In a four-stage servo gear train, this wheel takes the drive from the motor and passes it to a small pinion on its own axis. Measure from that axis and from the bush face under the gear, z up.

- Driven by an 8-tooth pinion: module 0.3, 20°, shift +0.4, 6.6 mm away, teeth from z = −0.8 to 1.0. Reduction 4.5:1.
- Fixed to a 9-tooth pinion, module 0.3, 20°, shift +0.4, whose teeth are turned down to 3.0 mm diameter at the lower end.
- The next wheel turns above it, from z = 0.95. Fixed blocks stand 5.78 mm from the axis.
- Torque 25 mN m at stall, 4,330 rpm, in grease.
- Low mass matters, as the servo flies.
- Needed: 50,000 a year.

The reduction fixes 36 teeth, and the pinion's +0.4 shift is answered by −0.4 here, so the centres stay at 6.6 mm. The tips reach 11.16 mm, 0.2 clear of the blocks.

Height is scarce, but so is load: 25 mN m / 5.4 mm is 5 N. A face of 0.7 mm carries that at 7 N/mm and leaves 0.25 under the next wheel. 7075-T6 keeps it light, and hard anodising gives the teeth a wearing skin. The coat fills 0.025 mm of the backlash, so the teeth are cut with 0.08.

A disc this thin gives a round press fit little to grip. The hole is therefore broached as a star that fits the pinion's turned-down teeth, 0.02 mm tight. The teeth carry the torque and the press only keeps the wheel in place.

The model, in build123d:

```python
"""First wheel."""

import math
from collections import namedtuple
from build123d import *

Gear = namedtuple("Gear", "module teeth pressure_angle shift backlash")
FIRST_WHEEL = Gear(0.3, 36, 20, -0.4, 0.08)
FIRST_PINION = Gear(0.3, 9, 20, 0.4, 0)


def tip_d(gear):
    return gear.module * (gear.teeth + 2 + 2 * gear.shift)


def root_d(gear):
    return gear.module * (gear.teeth - 2.5 + 2 * gear.shift)


PRESS_FIT = 0.02
FIRST_FACE = 0.7
FINE_STUB = 3


def polar(r, angle):
    return r * math.cos(angle), r * math.sin(angle)


def tooth_outline(gear, cut_to=None, tight=0.0):
    """Involute teeth with one on +x; cut_to turns their tips down, and tight takes that much off all round."""
    pressure = math.radians(gear.pressure_angle)
    pitch_r = gear.module * gear.teeth / 2
    base, root, tip = pitch_r * math.cos(pressure), root_d(gear) / 2, (cut_to or tip_d(gear)) / 2 - tight
    foot = max(base, root + 0.3 * gear.module)
    thickness = gear.module * (math.pi / 2 + 2 * gear.shift * math.tan(pressure)) - gear.backlash - 2 * tight

    def half(r):
        roll = math.acos(min(base / r, 1))
        return thickness / (2 * pitch_r) + math.tan(pressure) - pressure - math.tan(roll) + roll

    step, middle = 2 * math.pi / gear.teeth, (foot + tip) / 2
    gap = step / 2 - half(foot)
    with BuildSketch(mode=Mode.PRIVATE) as teeth:
        with BuildLine():
            for at in (k * step for k in range(gear.teeth)):
                ThreePointArc(*(polar(r, at - half(r)) for r in (foot, middle, tip)))
                ThreePointArc(polar(tip, at - half(tip)), polar(tip, at), polar(tip, at + half(tip)))
                ThreePointArc(*(polar(r, at + half(r)) for r in (tip, middle, foot)))
                floor = [polar(root, at + step / 2 + side * gap * 0.3) for side in (-1, 1)]
                knees = [polar(root + (foot - root) * 0.3, at + step / 2 + side * gap * 0.82) for side in (-1, 1)]
                ThreePointArc(polar(foot, at + half(foot)), knees[0], floor[0])
                ThreePointArc(floor[0], polar(root, at + step / 2), floor[1])
                ThreePointArc(floor[1], knees[1], polar(foot, at + step - half(foot)))
        make_face()
    return teeth.sketch


def star_pilot(pinion):
    """The drill that goes before the broach of a wheel's star-shaped hole."""
    return math.ceil(root_d(pinion) * 10 + 1) / 10


def star_outline(pinion, stub):
    """The hole that grips a pinion by its stub teeth."""
    with BuildSketch(mode=Mode.PRIVATE) as star:
        add(tooth_outline(pinion, stub, PRESS_FIT / 2))
        Circle(star_pilot(pinion) / 2)
    return star.sketch


gear = FIRST_WHEEL
face = FIRST_FACE
keyed_to = FIRST_PINION
stub = FINE_STUB

with BuildPart() as part:
    with BuildSketch():
        add(tooth_outline(gear))
        add(star_outline(keyed_to, stub), mode=Mode.SUBTRACT)
    extrude(amount=face)

result = part.part
```
